When a mower deck meets a bump, a runner under its end should lift it before the steel wall or the blades strike. We need 240 runners a year.

Datum: the inner face of the deck's end wall, on the runner's centre line, at the underside of the deck plate. y points into the deck, x to the side, z up.

- Plate and wall are mild steel, 3 mm thick. The wall's lower edge is at z = −79.
- The lowest blade bolts reach z = −82.
- The blades sweep circles of 150 mm radius about (180.5, 185) and (−95.5, 321). Stay at least 10 mm clear of them.
- A rubber skirt outside the wall hangs to z = −94 and bends away.

The vehicle drives both ways at 1.2 m/s. Allow for the whole deck resting on one runner, 500 N, on stony ground and in wet grass.

The runner must slide, wear slowly and be welded to mild steel. One strip of S355, 40 × 4 mm, is laser-cut and bent to a U, then welded to the plate and the end wall and coated with the deck.

Its sole lies at z = −92, which is 13 mm below the wall and 10 mm below the blade bolts. At each end a ramp 35 mm long rises those 13 mm to the level of the wall's edge, so it climbs bumps in both driving directions.

It is 150 mm long. Its nearest corner, at (20, 150), lies 164 mm from the first blade's centre and so clears the sweep by 14 mm.

Taken as a free beam over its whole length, 500 N in the middle gives 18.8 N m. The section modulus is 107 mm³, so the stress is 176 MPa. S235 would leave little for blows; S355 gives a factor of two.

The model, in build123d:

```python
"""Nose skid. Its origin is midway along it, level with the top of the deck plate: at (0, 75, 3) from the brief's datum."""

import math
from build123d import *

def both(*values):
    return [sign * v for v in values for sign in (-1, 1)]


def mirrored(half):
    """A whole outline from its +x half."""
    return [*half, *[(-x, *rest) for x, *rest in reversed(half) if x]]


DECK_T = 3
WALL_DEEP = 82
SKID_WIDE, SKID_T, SKID_DEEP, SKID_RAMP = 40, 4, 95, 35  # behind the skirt, 13 below the wall and 10 below the blade bolts
NOSE_SKID_LONG = 150
PLANES = {"z": Plane.XY, "x": Plane.YZ, "y": Plane.XZ}  # points on them are (x, y), (y, z) and (x, z)


def outline(points):
    """A face from its corners: (x, y), or (x, y, radius)."""
    spots, corners = [Vector(p[0], p[1]) for p in points], []
    for k, c in enumerate(spots):
        a, b = (spots[k - 1] - c).normalized(), (spots[(k + 1) % len(spots)] - c).normalized()
        r, half = points[k][2] if len(points[k]) > 2 else 0, math.radians(a.get_angle(b)) / 2
        corners.append([c + a * (r / math.tan(half)), c + (a + b).normalized() * (r / math.sin(half) - r), c + b * (r / math.tan(half))] if r else [c])
    with BuildSketch() as sketch:
        with BuildLine():
            for before, corner in zip([corners[-1], *corners], corners):
                Line(before[-1], corner[0])
                if len(corner) > 1:
                    ThreePointArc(*corner)
        make_face()
    return sketch.face()


def shifted(points, by):
    """The line that runs beside an open one, to its left."""
    spots = [Vector(*p) for p in points]
    lefts = [Vector(a.Y - b.Y, b.X - a.X).normalized() for a, b in zip(spots, spots[1:])]
    return [tuple(p + (a + b) * (by / (1 + a.dot(b))))[:2] for p, a, b in zip(spots, [lefts[0], *lefts], [*lefts, lefts[-1]])]


def bent(points, thick, radius=None):
    """The section of a bent sheet that lies to the left of the points; radius is the inner one."""
    radius, near, far = radius or thick, list(points), shifted(points, thick)
    for k, (a, b, c) in enumerate(zip(points, points[1:], points[2:]), 1):
        left = (b[0] - a[0]) * (c[1] - b[1]) > (b[1] - a[1]) * (c[0] - b[0])
        near[k], far[k] = (*near[k], radius + thick * left), (*far[k], radius + thick * (not left))
    return outline(near + far[::-1])


def prism(face, start, end, along="z", mode=Mode.ADD, taper=0):
    way = Vector(*(along == axis for axis in "xyz"))
    extrude(Pos(way * start) * (PLANES[along] * face), amount=abs(end - start), dir=way * math.copysign(1, end - start), taper=taper, mode=mode)


long = NOSE_SKID_LONG

with BuildPart() as p:
    prism(bent(mirrored([(long / 2, -DECK_T), (long / 2, -WALL_DEEP), (long / 2 - SKID_RAMP, -SKID_DEEP)])[::-1], SKID_T), *both(SKID_WIDE / 2), "x")

result = p.part
```
